The drive of a robot thumb stands out from the palm. This cover closes its outer side and forms the ball of the thumb, against which tool handles rest. Datum: the middle of the wrist's upper face, x across, y toward the hand's back, z up. Sizes in mm.

- Thumb drive: 24.7 wide, 46 deep and 64 from the knuckle's axis to its foot. On its face away from the palm a circuit board stands 2.6 proud, screw heads included. The knuckle is at (-44.5, -62.5, 80), and the drive leans 28° forward and outward. The knuckle swings ±20° sideways and bends toward the palm, which the thumb meets at 70°. Both movements must stay free.
- Fixing: two frame faces with M2 threads along x, at (-43, -10.5, 37) and (-34, -15, 17).
- It meets a front and a back cover, already mounted, without touching them. It comes off outward, away from the palm, for service.
- The surface has to run on smoothly from both covers.
- Dry rooms, hand-tool knocks.
- 20 a year.

A doubly curved cover at 20 a year doesn't repay a mould, so it is printed in PA12 powder and painted. Printing needs no draft, so the inside can follow the outside at about 1.8 mm.

The outer form is cut from one continuous surface with the two neighbouring covers, which keeps the curves in line. The seams are gaps of about 0.4 to 0.6 mm, so painted edges don't rub. The seam along the front is an arc, seen along the knuckle's axis, and lets the cover draw off outward.

The mouth round the knuckle, shared with the front cover, is 25.6 mm wide, about 0.5 clear of the drive on either side, and a cuff is cut back to let the thumb swing.

Two posts 7.4 mm across reach in to the frame. Their M2 × 8 pan screws sit in 5 mm counterbores with 5 mm of nylon under the heads, which leaves 3 mm of thread in the frame.

The part in build123d (millimetres):

```python
"""Thumb shell."""

import functools
import math
from typing import NamedTuple
from build123d import *

X, Y, Z = Vector(1, 0, 0), Vector(0, 1, 0), Vector(0, 0, 1)
CUT = Mode.SUBTRACT
SEATS = {
    "thumb": Pos(-44.5, -62.5, 80) * Rot(26, -11, 146),
    "index": Pos(-36.8, 2.5, 108.7) * Rot(0, 0, 5),
    "middle": Pos(-10, 3.7, 119),
    "ring": Pos(16.8, 2.5, 114) * Rot(0, 0, -5),
    "little": Pos(43.4, -1, 95) * Rot(0, 0, -10),
}
FINGERS = list(SEATS)[1:]
SPREAD_RANGE = 20
WRIST_AF = 68


class Belt(NamedTuple):
    """`cord` and `back` are heights over the pulley's rim, `tooth_sink` the depth of a round tooth's centre under it."""

    pitch: float
    width: float
    cord: float
    back: float
    tooth_r: float
    tooth_sink: float


SLOW = Belt(3, 4, 0.38, 1.26, 0.85, 0.29)  # the 3GT belt inside each post of a knuckle, which sets the post's outline
OUTPUT_TEETH = 14
KNUCKLE_TEETH = 16
BASE_L = 64.1
BASE_W = 24.66
BASE_D = 46
BASE_TOP = -16.5
SIDE = BASE_W / 2
COLUMN = 11.2
GEAR_Z = -30.2
HOOD_GAP = 0.3
HOOD_RIM = 0.8
LINK_W = 20
EAR_R = 10
PLATE_T = 3.5
FRAME_BACK = 3
PALM_BOARD_Z = 10
HOST_AT = (0, 36, 28)
HOST_WALL = 7.5
BRACKET_W, BRACKET_T, BRACKET_TOE = 16, 2.5, 19
SHELL_WALL, SEAM, POST_D = 1.8, 0.3, 7.4
WING_Z = 89
PALM_ROWS = [  # z, slope across the hand, left, right, front, back, front corner, back corner
    (-1.5, 0, -30, 36, -22, 22, 14, 14),
    (-1, 0, -40, 47, -29, 33, 16, 16),
    (8, 0, -47, 53, -32, 36, 18, 16),
    (25, -0.1, -51, 57.5, -32.5, 35, 17, 14),
    (44, -0.2, -51.5, 59.5, -32, 35, 15, 10),
    (61, -0.32, -51.5, 59, -31, 35, 14, 9),
    (72, -0.42, -51.5, 59, -30, 35, 13, 9),
    (79, -0.46, -51.5, 59, -28.5, 35, 12, 9),
    (83, -0.46, -51.5, 59, -26, 35, 10, 9),
    (88, -0.44, -51.5, 59, -28.5, 35, 12, 9),
    (95, -0.38, -51.5, 59, -28, 35, 12, 9),
    (104, -0.3, -51.5, 58.5, -24.5, 33, 12, 11),
    (113, -0.2, -51.5, 58.5, -19, 29, 12, 12),
    (122, -0.12, -51.5, 58.5, -13, 22, 9, 10),
    (132, -0.1, -51, 58, -8, 14, 7, 7),
]
PALM_MID, PALM_FAN, PALM_ARCH = -10, 430, 25  # the rows bend about the middle finger, as the knuckles do
BALL_ROWS = [  # ball of the thumb: z, share of the wall that lies upward, outline from the palm's crease round the thumb
    (0, 1, [(-12, -22), (-12, -27), (-14, -31), (-16, -36), (-20, -41), (-25, -44), (-31, -45), (-37, -43), (-40, -39), (-38, -33), (-34, -25), (-29, -19), (-19, -18)]),
    (1, 1, [(2, -21), (0, -31), (-7, -34), (-11, -40), (-15, -45), (-22, -50), (-30, -51), (-39, -48), (-45, -40), (-45, -31), (-41, -22), (-34, -12), (-15, -10)]),
    (11, 0.5, [(10, -22), (7, -36), (-3, -38), (-9, -42), (-16, -51), (-25, -60), (-36, -65), (-48, -60), (-55, -47), (-55, -35), (-51, -22), (-40, -9), (-15, -8)]),
    (26, 0.2, [(14, -22), (11, -38), (-2, -38), (-9, -43), (-17, -56), (-28, -68), (-41, -76), (-55, -70), (-62, -55), (-60, -40), (-54, -22), (-44, -8), (-15, -8)]),
    (42, 0, [(14, -21), (11, -38), (-2, -37), (-10, -44), (-20, -60), (-31, -74), (-45, -83), (-60, -78), (-66, -63), (-62, -44), (-54, -23), (-44, -8), (-16, -8)]),
    (58, 0, [(11, -20), (8, -37), (-4, -36), (-12, -46), (-22, -63), (-34, -78), (-48, -87), (-62, -83), (-68, -68), (-62, -49), (-53, -24), (-44, -10), (-18, -10)]),
    (72, -0.2, [(3, -18), (1, -35), (-10, -36), (-15, -48), (-25, -66), (-36, -80), (-48, -88), (-61, -83), (-69, -71), (-62, -52), (-51, -28), (-43, -12), (-20, -11)]),
    (83, -0.5, [(-8, -17), (-11, -31), (-17, -36), (-20, -51), (-27, -68), (-37, -81), (-47, -87), (-59, -82), (-68, -72), (-61, -55), (-48, -33), (-42, -14), (-24, -12)]),
    (91, -0.8, [(-21, -15), (-23, -28), (-26, -39), (-25, -55), (-29, -72), (-38, -83), (-47, -87), (-58, -82), (-66, -73), (-61, -57), (-47, -37), (-40, -15), (-30, -12)]),
    (98, 0.5, [(-38, -47), (-36, -51), (-34, -58), (-33, -65), (-36, -74), (-42, -82), (-49, -86), (-57, -82), (-64, -74), (-61, -61), (-53, -51), (-46, -44), (-41, -44)]),
]
CREST_X = (-70, -52, -45, -35, -25, -16, -5, 5, 14, 23, 33, 42, 50, 58, 75)
CREST_ROWS = [  # y, and the height of the palm's top at each of CREST_X
    (-45, (100, 99, 96, 96, 100, 105, 106.6, 103, 98, 88, 82, 82, 82, 85, 85)),
    (-25, (106, 104, 97, 96, 101, 106, 106.6, 103.2, 100, 92, 84, 82.5, 84, 91, 93)),
    (-13, (115, 113, 99, 96.5, 104, 106.6, 106.6, 103.4, 101, 99, 86, 82.5, 84.5, 98, 102)),
    (0, (122, 121, 108, 102, 106, 109, 109, 106, 104, 104, 95, 91, 94, 106, 108)),
    (12, (120, 119, 112, 109, 112, 116, 117, 116, 113, 109, 102, 97, 98, 102, 103)),
    (25, (110, 110, 110, 111, 114, 118, 118, 116, 113, 109, 102, 97, 95, 94, 94)),
    (45, (98, 99, 101, 104, 108, 111, 111, 110, 107, 102, 96, 91, 88, 86, 85)),
]
WINDOW_W, WINDOW_FRONT, WINDOW_BACK, EAR_TOP = 25.6, -13.2, 20.5, 8  # round each knuckle
TROUGH_X, TROUGH_HALF, TROUGH_RISE, TROUGH_FLOOR = {"index": -0.7, "little": 0}, 11.2, 3, -12.8  # in which the index and little finger lie when bent
HORN_Y, HORN_TOP, HORN_R, HORN_TIP = -14.6, -9.5, 7, 1.2  # the crest rises to a point at each post of the middle finger
THUMB_BEND, SCOOP_FLOOR, SCOOP_FROM, SCOOP_TO, SCOOP_R = 71, -12.5, 5, 45, 4  # the thumb lies in this scoop, at any spread, when it reaches the palm
THUMB_WINDOW = [(-WINDOW_W / 2, -11), (-10.2, -25), (WINDOW_W / 2, -25), (WINDOW_W / 2, -11)]  # in its floor, so that the front shell goes on
CUFF = [(12, 0), (40, 12), (40, 50), (-62, 50), (-62, -16), (-6, 9)]  # what is cut from the ball, seen along the thumb's knuckle axis
CUFF_R = 11
THUMB_SEAM = [(11.5, 5), (13.5, -38), (-1, -88)]  # an arc, seen the same way
PALM_PAD = [(14, 61), (36, 57.5), (61, 43), (60, 24), (53, 9.5), (30, 7.5), (13, 8), (15.5, 34)]  # corners, seen from the palm
PALM_PAD_SINK = 0.7
CLEARANCE = {1.6: 1.8, 2: 2.2, 2.5: 2.7, 3: 3.4, 6: 6.6}
HEADS = {"Countersunk": {1.6: (3, 0.1), 2: (3.8, 0.1), 3: (5.6, 0.1)}, "Pan": {1.6: (3.2, 1.3), 2: (4, 1.6), 2.5: (5, 2.1)}, "Cap": {2: (3.8, 2), 3: (5.5, 3), 6: (10, 6)}}


class Screw(NamedTuple):
    """A screw in its place: z of `at` points out of the work, and the thread begins `grip` below it."""

    head: str
    d: float
    length: float
    grip: float
    at: Location

    @property
    def piece(self):
        return f"{self.head} screw M{self.d:g}x{self.length:g}"


def axis(point, way):
    """A place whose z points along `way`."""
    return Location(Plane(point, x_dir=Y if abs(way.X) > 0.9 else X, z_dir=way))


HOST = axis(HOST_AT, Y)
PLATE_Y = -BASE_D / 2 - PLATE_T
FRONT_SCREWS = [Screw("Pan", 2, 5, 1.8, SEATS[finger] * axis((0, PLATE_Y - 1.8, z), -Y)) for finger, z in [("middle", -31), ("ring", -37.5), ("little", -30)]]
HEEL_SCREW = Screw("Pan", 2, 12, 8, SEATS["ring"] * axis((-4.5, -BASE_D / 2 - 8, -107), -Y))
BACK_SCREWS = [Screw("Pan", 2, 12, 8, axis((x, FRAME_BACK + 8, z), Y)) for x, z in [(-25, 30), (-1, 42), (23, 30)]]
BALL_SCREWS = [Screw("Pan", 2, 8, 5, axis((-48, -10.5, 37), -X)), Screw("Pan", 2, 8, 5, axis((-39, -15, 17), -X))]


def across(x):
    """The sketch plane (y, z) at x."""
    return Plane.YZ.offset(x)


def facing(y):
    """The sketch plane (x, z) at y; it extrudes toward -y."""
    return Plane.XZ.offset(-y)


def boss(at, d, start, end, mode=Mode.ADD):
    with Locations(at * Pos(0, 0, (start + end) / 2)):
        Cylinder(d / 2, abs(end - start), mode=mode)


def bore(at, d, start, end):
    boss(at, d, start, end, CUT)


def block(x0, x1, y0, y1, z0, z1, mode=Mode.ADD, at=Pos()):
    with Locations(at * Pos((x0 + x1) / 2, (y0 + y1) / 2, (z0 + z1) / 2)):
        Box(abs(x1 - x0), abs(y1 - y0), abs(z1 - z0), mode=mode)


def oblong(u0, u1, v0, v1, r=0, mode=Mode.ADD):
    with Locations(((u0 + u1) / 2, (v0 + v1) / 2)):
        RectangleRounded(u1 - u0, v1 - v0, r, mode=mode) if r else Rectangle(u1 - u0, v1 - v0, mode=mode)


def outline(*points, mode=Mode.ADD):
    points = [Vector(p) for p in points]
    turn = sum(a.cross(b).Z for a, b in zip(points, points[1:] + points[:1]))
    Polygon(*(points if turn > 0 else points[::-1]), align=None, mode=mode)


def clear_for(screws, at=Pos(), recess=0):
    """Clearance holes, countersunk for such heads; `recess` is the depth of a counterbore over the head."""
    for screw in screws:
        place, (head, rim) = at * screw.at, HEADS[screw.head][screw.d]
        bore(place, CLEARANCE[screw.d], -screw.grip - 0.05, 0.05)
        if screw.head == "Countersunk":
            apex = head / 2 + rim
            with Locations(place * Pos(0, 0, 0.5 - apex)):
                Cone(0.5, apex + 0.9, apex + 0.4, align=(Align.CENTER, Align.CENTER, Align.MIN), mode=CUT)
        elif recess:
            bore(place, math.ceil(head + 0.4), 0, recess)


def sculpted(net):
    """A smooth body through rings of guide points, which it follows as a cubic B-spline does."""
    net = [[2 * a - b for a, b in zip(net[0], net[1])], *net, [2 * a - b for a, b in zip(net[-1], net[-2])]]
    rings = []
    for k in range(1, len(net) - 1):
        rings.append([(a + 4 * b + c) / 6 for a, b, c in zip(*net[k - 1:k + 2])])
        if k < len(net) - 2:
            rings.append([(a + 23 * b + 23 * c + d) / 48 for a, b, c, d in zip(*net[k - 1:k + 3])])
    count = len(net[0])
    curves = [Edge.make_spline([(ring[k - 2] + 4 * ring[k - 1] + ring[k]) / 6 for k in range(count)], periodic=True, parameters=list(range(count + 1))) for ring in rings]
    return Solid.make_loft([Wire([curve]) for curve in curves])


def pulley_r(teeth, belt):
    return teeth * belt.pitch / math.tau - belt.cord


OUTPUT_R, KNUCKLE_R = pulley_r(OUTPUT_TEETH, SLOW), pulley_r(KNUCKLE_TEETH, SLOW)


def slow_wheels(third):
    """The knuckle's pulley, a wheel like the output pulley at `third`, and the output pulley."""
    return [(Vector(0, 0), KNUCKLE_R), (Vector(third), OUTPUT_R), (Vector(COLUMN, GEAR_Z), OUTPUT_R)]


def band(wheels, spare):
    """The face inside a belt round wheels (centre, r), counter-clockwise, and its straight runs."""
    runs = []
    for (a, ra), (b, rb) in zip(wheels, wheels[1:] + wheels[:1]):
        out = (b - a).normalized().rotate(Axis.Z, -math.degrees(math.acos((ra - rb) / (b - a).length)))
        runs.append((a + out * (ra + spare), b + out * (rb + spare)))
    edges = [Edge.make_line(*run) for run in runs]
    edges += [Edge.make_tangent_arc(run[1], run[1] - run[0], after[0]) for run, after in zip(runs, runs[1:] + runs[:1])]
    return Face(Wire(edges)), runs


def hood_outline(rim=0):
    """The post of the knuckle widens downward, like the belt that it covers."""
    return band(slow_wheels((-COLUMN, GEAR_Z)), SLOW.back + HOOD_GAP + rim)[0]


@functools.cache
def palm_body(inset=0):
    net = []
    for z, slope, left, right, front, back, r, q in PALM_ROWS:
        left, right, front, back, r, q = left + inset, right - inset, front + inset, back - inset, r - inset, q - inset
        ring = [(right - q + (left - right + 2 * q) * k / 3, back) for k in range(4)] + [(left, back), (left, back - q), (left, front + r), (left, front)]
        ring += [(left + r + (right - left - 2 * r) * k / 3, front) for k in range(4)] + [(right, front), (right, front + r), (right, back - q), (right, back)]
        ring = [(x + y * (x - PALM_MID) / PALM_FAN, y - ((x - PALM_MID) / PALM_ARCH) ** 2 * min(1, 0.4 + z / 120)) for x, y in ring[2:] + ring[:2]]
        net.append([Vector(x, y, z + slope * x + inset * min(1, max(0, 1 - z / 14))) for x, y in ring])
    return sculpted(net)


def below_crest(inset):
    sections = []
    for y, heights in CREST_ROWS:
        wave = [Vector(x, y, z - inset) for x, z in zip(CREST_X, heights)]
        corners = [wave[-1], Vector(CREST_X[-1], y, -10), Vector(CREST_X[0], y, -10), wave[0]]
        sections.append(Wire([Edge.make_spline(wave, parameters=list(CREST_X)), *[Edge.make_line(a, b) for a, b in zip(corners, corners[1:])]]))
    return Solid.make_loft(sections)


def ball_body(inset):
    """The ball of the thumb, with the cuff round its knuckle."""
    net = []
    for z, lift, ring in BALL_ROWS:
        ring = [Vector(x, y, z + lift * inset) for x, y in ring]
        net.append([p + (ring[(k + 1) % len(ring)] - ring[k - 1]).normalized().cross(Z) * inset for k, p in enumerate(ring)])
    with BuildPart() as ball:
        add(sculpted(net))
        with BuildSketch(Plane(SEATS["thumb"] * across(-40).location)):
            outline(*[(y, z - inset) for y, z in CUFF])
            Circle(CUFF_R - inset, mode=CUT)
        extrude(amount=80, mode=CUT)
    return ball.part


def ring_hood(inset):
    """It covers the ring finger's base, where the crest dips toward the little finger."""
    spare = SHELL_WALL + SEAM - inset
    with BuildPart() as hood:
        block(-SIDE, SIDE + spare, -BASE_D / 2 - spare, 0, GEAR_Z - 8, BASE_TOP + spare)
        fillet(hood.edges(), spare + 0.6)
    return SEATS["ring"] * hood.part


def horns():
    with BuildPart() as horn:
        with BuildSketch(Plane.XZ):
            with BuildLine():
                Polyline((HORN_R, BASE_TOP), (0, BASE_TOP), (0, HORN_TOP), (HORN_TIP, HORN_TOP))
                TangentArc((HORN_TIP, HORN_TOP), (HORN_R, BASE_TOP), tangent=(0.3, -1))
            make_face()
        revolve(axis=Axis.Z)
    return [SEATS["middle"] * Pos(side * (SIDE - HORN_TIP), HORN_Y) * horn.part for side in (-1, 1)]


def trough(finger, inset):
    with BuildPart() as room:
        with BuildSketch(facing(WINDOW_FRONT + 2.5)):
            with Locations((TROUGH_X[finger], TROUGH_FLOOR + TROUGH_RISE)):
                Ellipse(TROUGH_HALF + inset, TROUGH_RISE + inset)
                Rectangle(2 * (TROUGH_HALF + inset), 30, align=(Align.CENTER, Align.MIN))
        extrude(amount=40)
    return SEATS[finger] * room.part


def thumb_scoop(inset):
    fan = math.radians(SPREAD_RANGE)
    with BuildPart() as room:
        for z in (SCOOP_FROM - inset, SCOOP_TO):
            half = (LINK_W / 2 + 2 * SEAM + inset) / math.cos(fan) + z * math.tan(fan)
            with BuildSketch(Plane.XY.offset(z)):
                oblong(-half, half, SCOOP_FLOOR - inset, LINK_W, SCOOP_R + inset)
        loft(ruled=True)
    return SEATS["thumb"] * Rot(THUMB_BEND, 0, 0) * room.part


@functools.cache
def hand_body(inset=0):
    palm = (palm_body(inset) & below_crest(inset)) + ([] if inset else horns())
    return palm - trough("index", inset) - trough("little", inset) + (ball_body(inset) - thumb_scoop(inset)) + ring_hood(inset)


def palm_pad_room():
    with BuildSketch(facing(-15)) as pad:
        outline(*PALM_PAD)
        for corners, r in (((0, 6), 4), ((2, 4), 9), ((1, 3, 5, 7), 50)):
            fillet([pad.vertices().sort_by_distance(PALM_PAD[k])[0] for k in corners], r)
    return Solid.extrude(pad.sketch.face(), Y * -30).split(Plane((0, -18, 44), z_dir=(0, -1, 0.28)))


@functools.cache
def whole_shell():
    """All three shells as one, before the seams are cut."""
    with BuildPart() as posts:
        for screw in (*FRONT_SCREWS, HEEL_SCREW, *BACK_SCREWS, *BALL_SCREWS):
            boss(screw.at, POST_D, -screw.grip, 28 if screw in BACK_SCREWS else 14 if screw in BALL_SCREWS else 4.5)
    with BuildPart() as shell:
        add(hand_body())
        add(hand_body(SHELL_WALL) - posts.part, mode=CUT)
        for finger, seat in SEATS.items():
            spare = [2 * (finger in FINGERS[1:]), 2 * (finger in FINGERS[:-1])]
            with BuildSketch(Plane(seat * Pos(0, 0, BASE_TOP - 1))):
                oblong(-WINDOW_W / 2 - spare[0], WINDOW_W / 2 + spare[1], WINDOW_FRONT, WINDOW_BACK, 2)
                if finger == "thumb":
                    outline(*THUMB_WINDOW)
            extrude(amount=45, mode=CUT)
            with BuildSketch(Plane(seat * across(0).location)):  # and for the feet of its posts
                add(hood_outline(HOOD_RIM + SEAM))
                oblong(-BASE_D / 2, 0, -BASE_L, BASE_TOP + SEAM / 2)
                oblong(-BASE_D / 2, 0, BASE_TOP - 0.5, 0, mode=Mode.INTERSECT)
            extrude(amount=SIDE + SEAM, both=True, mode=CUT)
        for finger in (FINGERS[0], FINGERS[-1]):  # the ears leave room to spread
            block(-LINK_W, LINK_W, WINDOW_FRONT, WINDOW_BACK, EAR_TOP, 45, CUT, SEATS[finger])
            block(-LINK_W, LINK_W, EAR_R, WINDOW_BACK, EAR_TOP - 2.4, EAR_TOP, CUT, SEATS[finger])
        bore(Pos(), WRIST_AF + 4.5, -5, 1.2)
        add(palm_pad_room() - palm_body(PALM_PAD_SINK), mode=CUT)
        bore(HOST, BRACKET_W + 2, -5, 5)
        block(-BRACKET_W / 2 - 1, BRACKET_W / 2 + 2, BRACKET_TOE, HOST_AT[1] - HOST_WALL + BRACKET_T + SEAM, 0, PALM_BOARD_Z, CUT)
        clear_for([*FRONT_SCREWS, HEEL_SCREW], recess=8)
        clear_for(BACK_SCREWS + BALL_SCREWS, recess=30)
    return shell.part


def beyond_thumb_seam(spare):
    with BuildPart() as room:
        with BuildSketch(Plane(SEATS["thumb"] * Pos(0, -spare) * across(-30).location)):
            with BuildLine():
                ThreePointArc(*THUMB_SEAM)
                Polyline(THUMB_SEAM[-1], (60, -110), (60, 40), THUMB_SEAM[0])
            make_face()
        extrude(amount=90)
        block(SIDE - 0.1 - spare, 80, -80, 60, -130, 40, at=SEATS["thumb"])
        block(5 - spare, 80, -80, 60, -130, -40 + spare, at=SEATS["thumb"])
        block(-90, 90, spare, 90, -50, 190, CUT)
        block(-90, 90, -31 + spare, 90, WING_Z + spare, 190, CUT)
    return room.part


@functools.cache
def make_thumb_shell():
    with BuildPart() as shell:
        add(whole_shell())
        add(beyond_thumb_seam(-SEAM), mode=Mode.INTERSECT)
    return shell.part


result = make_thumb_shell()
```
